- Driven wheel of a half-kilogram classroom robot. Datum: the axle, z = 0 at the middle of the rim, z outward.
- Drive shaft: 21-tooth spline, 4.8 mm over the tips and 4.3 mm at the roots, ending at z -1.1. A 2 x 7 mm screw goes into its end; the head is 4.6 mm wide and 1.5 mm high.
- The drive's housing has a flat face at z -4.4. A stub on it, 2.6 mm wide, stands 6 mm from the axle and reaches z -3.7.
- Tyre: rubber, 60 mm outside and 7.6 mm wide. Its inner groove is 54.9 mm in diameter and 5 mm wide, its lips 48.8 mm. It must grip by its own stretch.
- Loads: 2.5 N of weight, sideways knocks of 10 N, 0.147 N m when held.
- Pupils push it on by hand. 12,000 a year.

The tyre has to be stretched to hold, so the rim carries a rib of 55.9 mm, 1 mm larger than the groove. A solid rib would be thick and sink, so it is cored from both sides to a 1.6 mm web under a 1.3 mm band. The wheel is moulded in ABS.

The hub's boss ends at z -4.0, 0.4 mm from the housing, and gives a spline socket 2.9 mm deep. Its radius is 4.1 mm, which passes inside the stub with about 0.6 mm to spare. The hub is hollow round the boss, again to avoid thick plastic. The screw's head sits in a counterbore and stays inside the rim's outer face at z 4.

Five spokes dish inward toward the rim and blend into it. Each is a pair of thin ribs with a 2 mm slot between them. Two 2.4 mm holes, 12 mm apart, go through the hub.

The part in CadQuery (millimetres):

```python
"""Wheel."""

from math import cos, hypot, pi, radians, sin, tan
import cadquery as cq

DRAFT = 0.5
LEAD_IN, ROOT_R = 0.3, 0.3  # chamfer of seats, radius of moulded inside corners
SPLINE_TEETH, SPLINE_D, SPLINE_ROOT_D, SPLINE_LAND = 21, 4.8, 4.3, 0.2  # micro servo spline, 21 teeth
RIM_W, RIM_BORE_R, RIM_LIP_R, RIM_EDGE = 8, 23.3, 24.9, 0.7
RIB_D, RIB_W, RIB_BAND, RIB_WEB, RIB_EDGE_R = 55.9, 5, 1.3, 1.6, 0.5  # under the tyre
HUB_R, HUB_FACE, HUB_BACK, HUB_EDGE_R = 9, 2.7, -1, 0.8
HUB_BOSS_R, HUB_BOSS_END, HUB_SEAT = 4.1, -RIM_W / 2, -1.1  # the spline's end bears on the seat
HUB_RECESS_R, HUB_RECESS_Z = 7.9, 0.7
HUB_HOLE_D, HUB_HOLE_PITCH = 2.4, 12
HUB_SCREW_CLEAR, HUB_SCREW_ROOM, HUB_SCREW_SEAT = 2.2, 4.9, 1.9
SPOKES, SPOKE_W, SPOKE_END_Z, SPOKE_END_R, WHEEL_DRAFT = 5, (5, 4.4), (-3.3, 0.3), 1.5, 1
SPOKE_FOOT_R = 1.2  # each spoke's face blends into the rim
SPOKE_SLOT, SPOKE_SLOT_W, WINDOW_R = (10.3, 21.8), 2, (9.2, 23.6)  # the rim overlaps the windows' outer edge


def level(z):
    return cq.Workplane("XY", origin=(0, 0, z))


def polar(r, angle):
    return r * cos(angle), r * sin(angle)


def lean(height):
    """How far a drafted wall moves over this height."""
    return height * tan(radians(DRAFT))


def spline_points():
    step = 2 * pi / SPLINE_TEETH
    tip, root = SPLINE_LAND / SPLINE_D, step / 2 - SPLINE_LAND / SPLINE_ROOT_D / 2
    tooth = [(SPLINE_ROOT_D, -root), (SPLINE_D, -tip), (SPLINE_D, tip), (SPLINE_ROOT_D, root)]
    return [polar(d / 2, k * step + angle) for k in range(SPLINE_TEETH) for d, angle in tooth]


half, rib_r, rib_z = RIM_W / 2, RIB_D / 2, RIB_W / 2
band_r, web_z = rib_r - RIB_BAND, RIB_WEB / 2
open_r = RIM_BORE_R + (half - SPOKE_END_Z[0]) * tan(radians(WHEEL_DRAFT))
root_w, tip_w = SPOKE_W

# The dished disc, whose face turns up into the rim
foot = (open_r, SPOKE_END_Z[1])
disc_points = [(0, HUB_BACK), (HUB_R, HUB_BACK), (RIM_BORE_R, SPOKE_END_Z[0]), (RIM_LIP_R, SPOKE_END_Z[0]),
               (RIM_LIP_R, HUB_FACE), (open_r, HUB_FACE), foot, (HUB_R, HUB_FACE), (0, HUB_FACE)]
disc = (
    cq.Sketch()
    .polygon([*disc_points, disc_points[0]])
    .vertices(cq.selectors.NearestToPointSelector((*foot, 0)))
    .fillet(SPOKE_FOOT_R)
)
wheel = cq.Workplane("XZ").placeSketch(disc).revolve(360, (0, 0), (0, 1))

# Five windows and five slots leave the spokes as pairs of ribs
spoke = [(0, -root_w / 2), (RIM_LIP_R, -tip_w / 2), (RIM_LIP_R, tip_w / 2), (0, root_w / 2), (0, -root_w / 2)]
windows = cq.Sketch().circle(WINDOW_R[1]).circle(WINDOW_R[0], mode="s")
for k in range(SPOKES):
    windows = windows.polygon(spoke, angle=k * 360 / SPOKES, mode="s")
windows = (
    windows
    .vertices().filter(lambda v: hypot(v.X, v.Y) > RIM_BORE_R).fillet(SPOKE_END_R).reset()
    .vertices().filter(lambda v: hypot(v.X, v.Y) < SPOKE_SLOT[0]).fillet(HUB_EDGE_R).reset()
)
wheel = wheel.cut(level(-half).placeSketch(windows).extrude(RIM_W, taper=-WHEEL_DRAFT))
slot_sketch = (
    cq.Sketch()
    .push([(sum(SPOKE_SLOT) / 2, 0)])
    .rect(SPOKE_SLOT[1] - SPOKE_SLOT[0], SPOKE_SLOT_W)
    .reset()
    .vertices()
    .fillet(HUB_EDGE_R / 2)
    .reset()
)
slot = level(-half).placeSketch(slot_sketch).extrude(RIM_W, taper=-WHEEL_DRAFT)
for k in range(SPOKES):
    wheel = wheel.cut(slot.rotate((0, 0, 0), (0, 0, 1), k * 360 / SPOKES))

# The rim, with a rib that is cored from both sides
side = [(RIM_LIP_R, half), (RIM_LIP_R + lean(2 * half), web_z), (band_r - lean(half), web_z), (band_r, rib_z), (rib_r, rib_z)]
rim_points = [(open_r, half), (RIM_BORE_R, RIM_EDGE - half), (open_r, -half), *[(r, -z) for r, z in side], *reversed(side)]
rim = (
    cq.Sketch()
    .polygon([*rim_points, rim_points[0]])
    .vertices()
    .filter(lambda v: v.X > rib_r - 0.01 or abs(v.Y) < web_z + 0.01)
    .fillet(RIB_EDGE_R)
)
wheel = wheel.union(cq.Workplane("XZ").placeSketch(rim).revolve(360, (0, 0), (0, 1)))

# The hub: cored from the back round a boss with the spline socket
wheel = (
    wheel
    .cut(level(HUB_BACK).circle(HUB_RECESS_R).extrude(HUB_RECESS_Z - HUB_BACK, taper=WHEEL_DRAFT))
    .union(level(HUB_RECESS_Z).circle(HUB_BOSS_R).extrude(HUB_BOSS_END - HUB_RECESS_Z, taper=WHEEL_DRAFT))
    .edges(cq.selectors.BoxSelector((-1, -1, HUB_RECESS_Z - 0.01), (1, 1, HUB_RECESS_Z + 0.01)))
    .fillet(ROOT_R)
    .cut(level(HUB_BOSS_END).polyline(spline_points()).close().extrude(HUB_SEAT - HUB_BOSS_END))
    .cut(cq.Workplane(obj=cq.Solid.makeCone(
        (SPLINE_D + LEAD_IN) / 2, SPLINE_D / 2 - LEAD_IN, 1.5 * LEAD_IN, pnt=cq.Vector(0, 0, HUB_BOSS_END))))
    .copyWorkplane(level(HUB_FACE))
    .pushPoints([(0, 0)])
    .cboreHole(HUB_SCREW_CLEAR, HUB_SCREW_ROOM, HUB_FACE - HUB_SCREW_SEAT)
    .pushPoints([(0, -HUB_HOLE_PITCH / 2), (0, HUB_HOLE_PITCH / 2)])
    .hole(HUB_HOLE_D)
)

result = wheel
```
